Design the hand knob that backs up the main joint of a rope-flown camera carrier. Four M5 screws normally hold the rope hub to the beam below it. If they fail, this knob alone must carry what hangs there: 670 N in a jolt, straight along the stud.

The hub's M12 x 1.75 stud stands 15 mm out of the beam's flat underside and has an M5 thread, 10 mm deep, in its end. The four cap-screw heads sit in recesses in that underside, on a 30 mm circle round the stud, and should be covered. The beam is 48 mm wide there.

Crews tighten the knob by hand. It must not shake loose in flight, in rain or frost. Ten a year.

The knob is a plain lathe part in 6061. Its M12 thread engages the stud over about 13 mm, so 670 N shears it at 670 / (π x 12 x 13 / 2) = 2.7 MPa.

A hand-tight thread can work loose, so a 5.5 mm hole runs on through the 4 mm end wall for an M5 screw into the stud. The two threads differ in pitch, 1.75 against 0.8 mm, so the knob can't back off without jamming against that screw. The core is drilled 19 mm deep, which leaves 4 mm past the stud's end; the knob therefore seats on the beam and not on the stud.

At 46 mm across it covers the four screw heads, which reach 19.3 mm from the centre, and stays within the beam. It is 23 mm high, with a 10 mm radius round the outer end for the palm.

The part in FreeCAD (millimetres):

```python
"""Hub knob."""

import FreeCAD as App
import Part
from FreeCAD import Vector

PITCH = {2: 0.4, 3: 0.5, 4: 0.7, 5: 0.8, 6: 1.0, 8: 1.25, 12: 1.75}
CLEAR = {2: 2.4, 3: 3.4, 4: 4.5, 5: 5.5, 6: 6.6}
hub_thread = 12
knob_d, knob_h, knob_thread = 46, 23, 16


def round_edge(shape, z, r):
    """Rounds the circular edge at height z."""
    edges = [e for e in shape.Edges if abs(e.BoundBox.ZMin - z) < 0.01 and abs(e.BoundBox.ZMax - z) < 0.01]
    return shape.makeFillet(r, edges)


def bore(d, depth):
    """A round hole, down from z = 0."""
    return Part.makeCylinder(d / 2, depth, Vector(0, 0, -depth))


def hub_knob():
    """Seat at z = 0."""
    mouth = hub_thread / 2 + 0.5
    knob = Part.makeCylinder(knob_d / 2, knob_h, Vector(0, 0, -knob_h))
    knob = round_edge(knob, -knob_h, 10)
    knob = round_edge(knob, 0, 1)
    return knob.cut(bore(2 * mouth, 1))


part = hub_knob()
part = part.cut(bore(hub_thread, knob_thread))
part = part.cut(bore(hub_thread - PITCH[hub_thread], knob_thread + 3))
part = part.cut(bore(CLEAR[5], knob_h))  # for a screw of finer pitch, which locks the knob

result = part.removeSplitter()
Part.show(result)
```
